On the back of a welding robot's base, this housing joins the cabinet's cables to the arm's harness, in spatter and dust to IP54. Measure out from the base's vertical wall, up from the floor and sideways from the centreline. The wall has M6 threads at ±58, heights 96 and 156, a 56 mm cable hole at height 72, and an earth terminal needing 22 mm at +52, height 130. A 188 by 127 mm lid faces outward and up, 24° from vertical, its centre 109 out and 125.5 high. Its M4 screws lie at ±85 and 0 across, ±57 along the slope. An 80 by 88 mm board hangs behind it. Inside, a cable rail needs M4 threads at ±46, height 110; three terminal blocks need M3 threads at 0 and ±22, heights 125 and 155. Overhead, the base's stop horn juts out from the wall at height 188, and the turning arm's stop sweeps past at 190. Both joints have flat gaskets. Make 400 a year.

A sloping lid, a cable opening and many threads in one sealed shell suit a casting; a folded box would need welded seams and added bosses. I sand cast it in A356 round one core, which is held through the lid's mouth and the cable hole. The outside is drafted 1.5° from a parting on the centreline.

The side walls are 5 mm. The back is 9.5 mm, to give the rail and terminal blocks their threads, and the gasket covers those that break through. Round the 152 by 98 mm mouth stands a ledge 13 mm deep, so the lid's M4 threads end blind. The mouth passes the 80 by 88 mm board and gives access to the four mounting screws.

Both joint faces are milled. Spot faces inside seat the screws and rail posts, and one at −52 gives the box its own M5 earth point on bare metal.

The model, in CadQuery:

```python
"""Connector box. The base's wall is at x = -164 and outward is -x; y runs sideways from the centreline, z up from the floor."""

import math
import cadquery as cq

PITCH = {3: 0.5, 4: 0.7, 5: 0.8, 6: 1, 8: 1.25, 10: 1.5, 12: 1.75, 14: 2, 16: 2}
CLEARANCE = {3: 3.4, 4: 4.5, 5: 5.5, 6: 6.6, 8: 9, 10: 11, 14: 15.5, 16: 18}
DRILL_POINT = 140
DRAFT = 1.5
GASKET_GAP = 0.4


def corners(u, v):
    return [(u, v), (-u, v), (-u, -v), (u, -v)]


def both_sides(*spots):
    return [(side * u, v) for u, v in spots for side in (1, -1)]


def outline(points):
    """A polygon in the parting y = 0; a third number rounds its corner."""
    wire = cq.Wire.makePolygon([cq.Vector(p[0], 0, p[1]) for p in points], close=True)
    for p in points:
        if len(p) > 2:
            spot = cq.Vector(p[0], 0, p[1])
            corner = min(wire.Vertices(), key=lambda v: (v.Center() - spot).Length)
            wire = wire.fillet2D(p[2], [corner])
    return cq.Workplane("XZ").add(wire).toPending()


def tap_tool(d, depth):
    """A tapped blind hole with its pilot drill, down from the origin."""
    pitch = PITCH[d]
    drill, deep = round(d - pitch + 0.001, 1), depth + 2 * pitch
    tip = drill / 2 / math.tan(math.radians(DRILL_POINT / 2))
    return (
        cq.Workplane("XZ")
        .polyline([(0, 0), (d / 2, 0), (d / 2, -depth), (drill / 2, -depth), (drill / 2, -deep), (0, -deep - tip)])
        .close()
        .revolve(360, (0, 0, 0), (0, 1, 0))
        .val()
    )


WALL_OUTER = -164
BOX_HALF, BOX_WALL, BOX_BACK = 95, 5, WALL_OUTER - GASKET_GAP
LID_TOP = (-246, 185)
LID_FOOT = (-300, 66)
BOX_SIDE = [(BOX_BACK, 24), (BOX_BACK, LID_TOP[1]), LID_TOP, LID_FOOT, (-294, 46, 20), (-256, 24, 20)]
LID = cq.Plane(
    origin=((LID_TOP[0] + LID_FOOT[0]) / 2, 0, (LID_TOP[1] + LID_FOOT[1]) / 2),
    xDir=(0, -1, 0),
    normal=(LID_FOOT[1] - LID_TOP[1], 0, LID_TOP[0] - LID_FOOT[0]),
)

WALL_WINDOW_D, WALL_WINDOW_Z = 56, 72
BOX_TAP_SPOTS = both_sides((58, 96), (58, 156))
EARTH_SPOTS = both_sides((52, 130))  # of the box and of the base frame
BOX_BACK_WALL, BOX_LEDGE, BOX_MOUTH = 9.5, 13, (76, 49)
LID_TAP_SPOTS = [*corners(85, 57), (0, 57), (0, -57)]
SCREEN_Z = 110
SCREEN_SPOTS = both_sides((46, SCREEN_Z))
BLOCK_Z = 140
BLOCK_PITCH = 22
BLOCK_SPOTS = [(k * BLOCK_PITCH, BLOCK_Z + v) for k in (-1, 0, 1) for v in (15, -15)]


def box_body():
    (x0, z0), (x1, z1), (x2, z2), (x3, z3) = BOX_SIDE[:4]
    return (
        outline([(x0 + 6, z0), (x1 + 6, z1), (x2 - 6, z2), (x3 - 2, z3 + 8), *BOX_SIDE[4:]])
        .extrude(BOX_HALF, both=True, taper=DRAFT)
        .faces("<Y or >Y")
        .edges()
        .fillet(2)
        .cut(cq.Workplane("YZ", origin=(BOX_BACK, 0, 100)).rect(400, 400).extrude(20))
        .cut(cq.Workplane(LID).rect(400, 400).extrude(50))
    )


def box_room():
    inner = BOX_BACK - BOX_BACK_WALL
    room = (
        outline([(inner, 31, 4), (inner, 178, 4), (-235, 178, 4), (-285.8, 66, 6), (-283, 50, 10), (-253, 31, 14)])
        .extrude(BOX_HALF - BOX_WALL, both=True)
        .faces("<Y or >Y")
        .edges()
        .fillet(3)
    )
    mouth = (
        cq.Workplane(LID)
        .workplane(offset=-BOX_LEDGE - 2)
        .placeSketch(cq.Sketch().rect(2 * BOX_MOUTH[0], 2 * BOX_MOUTH[1]).vertices().fillet(8))
        .extrude(BOX_LEDGE + 3)
    )
    window = (
        cq.Workplane("YZ", origin=(inner - 1, 0, WALL_WINDOW_Z))
        .circle(WALL_WINDOW_D / 2)
        .extrude(BOX_BACK_WALL + 2)
    )
    return room.union(mouth).union(window)


def back_holes(d, spots):
    """Holes through the back wall."""
    return cq.Workplane("YZ", origin=(BOX_BACK, 0, 0)).pushPoints(spots).circle(d / 2).extrude(-BOX_BACK_WALL - 1)


lid_tap = tap_tool(4, 9)
lid_taps = (
    cq.Workplane(LID)
    .pushPoints(LID_TAP_SPOTS)
    .eachpoint(lambda place: lid_tap.moved(place), useLocalCoordinates=True)
)

# the earth tap's seat is on the other side from the window
box_seats = (
    cq.Workplane("YZ", origin=(BOX_BACK - BOX_BACK_WALL, 0, 0))
    .pushPoints([*BOX_TAP_SPOTS, *SCREEN_SPOTS, EARTH_SPOTS[1]])
    .circle(13 / 2)
    .extrude(1.5)
)

box = (
    box_body()
    .cut(box_room())
    .cut(lid_taps)
    .cut(back_holes(CLEARANCE[6], BOX_TAP_SPOTS))
    .cut(box_seats)
    .cut(back_holes(5, EARTH_SPOTS[1:]))
    .cut(back_holes(22, EARTH_SPOTS[:1]))  # the base frame's terminal stands in it
    .cut(back_holes(4, SCREEN_SPOTS))
    .cut(back_holes(3, BLOCK_SPOTS))
)

result = box
```
